Background: the flight electronics of a crop-spraying drone sit in an open tray at its nose and need a removable lid.

Requirements, in mm from the tray's underside (z) and the craft's centre (x to port, y aft):

- Follow the tray's rim: half-width 58 from y -166 to -362, then narrowing to 42 at y -404; corner radii 22, 40 and 22.
- Close onto foam on the rim, compressed between z 22 and z 23.
- Fix with 2.9 mm tapping screws from below, at (±50, -350) and (±50, -268), on posts whose tops are at z 30.
- Clear plugs that reach z 33 at y -326, with 15 more for their leads.
- Show a status lamp 40 wide and 7 high in the front, just above the rim.
- Stay below z 70.
- Withstand sun, rain, spray chemicals and hosing. 10,000 a year.

Years of sun and a curved shape point to injection-moulded ASA. The wall is 2.5 mm throughout.

The roof arches from about z 41 at the front to 58 at the rear. Over the plugs at y -326 its inner face is at about z 51, 3 mm above the space the leads need. The sides lean 3°, so the hood leaves the mould easily, and the upper edges are rounded to 16 mm.

Four bosses hang from the roof and end at z 30. They land on the tray's posts, so the screws cannot crush the foam beyond its 1 mm gap. Each boss is about 6 mm across with a 2.4 mm pilot hole for the tapping screw.

The lamp window is a notch open to the lower edge. The two mould halves can shut against each other there, and no slide is needed.

CAD program (CadQuery, mm):

```python
"""Hood."""

import math
import cadquery as cq

SIDES = (1, -1)
SEAL_GAP = 1
NOSE_PLAN = [(42, -404, 22), (58, -362, 40), (58, -166, 22)]
RIM_H = 22
HOOD_CROWN, HOOD_EDGE, HOOD_WALL = [(-410, 41), (-300, 56), (-160, 58)], 16, 2.5
HOOD_SCREWS, HOOD_SEAT = [(s * 50, y) for s in SIDES for y in (-350, -268)], 30
LAMP_W, LAMP_H = 40, 7
FLIGHT_Y = -290


def mirrored(points):
    """The whole outline from its right half."""
    return [*points, *[(-p[0], *p[1:]) for p in reversed(points) if p[0]]]


def rod(d, start, way, length, draft):
    """A round boss or hole; it narrows by the draft."""
    return cq.Solid.makeCone(
        d / 2,
        d / 2 - length * math.tan(math.radians(draft)),
        length,
        cq.Vector(*start),
        cq.Vector(*way),
    )


HOOD_Z = RIM_H + SEAL_GAP


def hood_plan(inset):
    corners = [cq.Vector(x, y, HOOD_Z) for x, y, _ in mirrored(NOSE_PLAN)]
    plan = cq.Wire.makePolygon(corners, close=True)
    for _, y, r in NOSE_PLAN:
        plan = plan.fillet2D(r, [v for v in plan.Vertices() if abs(v.Center().y - y) < 1e-4])
    return plan.offset2D(-inset)[0] if inset else plan


def hood_body(inset):
    start, middle, end = [(y, z - inset) for y, z in HOOD_CROWN]
    crown = (
        cq.Workplane("YZ", origin=(-100, 0, 0))
        .moveTo(*start)
        .threePointArc(middle, end)
        .lineTo(end[0], 0)
        .lineTo(start[0], 0)
        .close()
        .extrude(200)
    )
    return (
        cq.Workplane("XY")
        .add(hood_plan(inset))
        .toPending()
        .extrude(45, taper=3)
        .intersect(crown)
        .faces(">Z")
        .edges()
        .fillet(HOOD_EDGE - inset)
    )


def lamp_window():
    return (
        cq.Workplane("XZ", origin=(0, NOSE_PLAN[0][1] - 3, 0))
        .polyline(mirrored([(LAMP_W / 2 + 1, HOOD_Z - 1), (LAMP_W / 2, HOOD_Z + LAMP_H)]))
        .close()
        .extrude(-12)
        .edges("|Y and >Z")
        .fillet(2)
    )


room = hood_body(HOOD_WALL)
for x, y in HOOD_SCREWS:
    room = room.cut(rod(6.2, (x, y, HOOD_SEAT + 28), (0, 0, -1), 28, 0.6))

piece = hood_body(0).cut(room).cut(lamp_window())
for x, y in HOOD_SCREWS:
    piece = piece.cut(rod(2.4, (x, y, HOOD_SEAT), (0, 0, 1), 13 if y < FLIGHT_Y else 19, 0.5))

result = piece
```
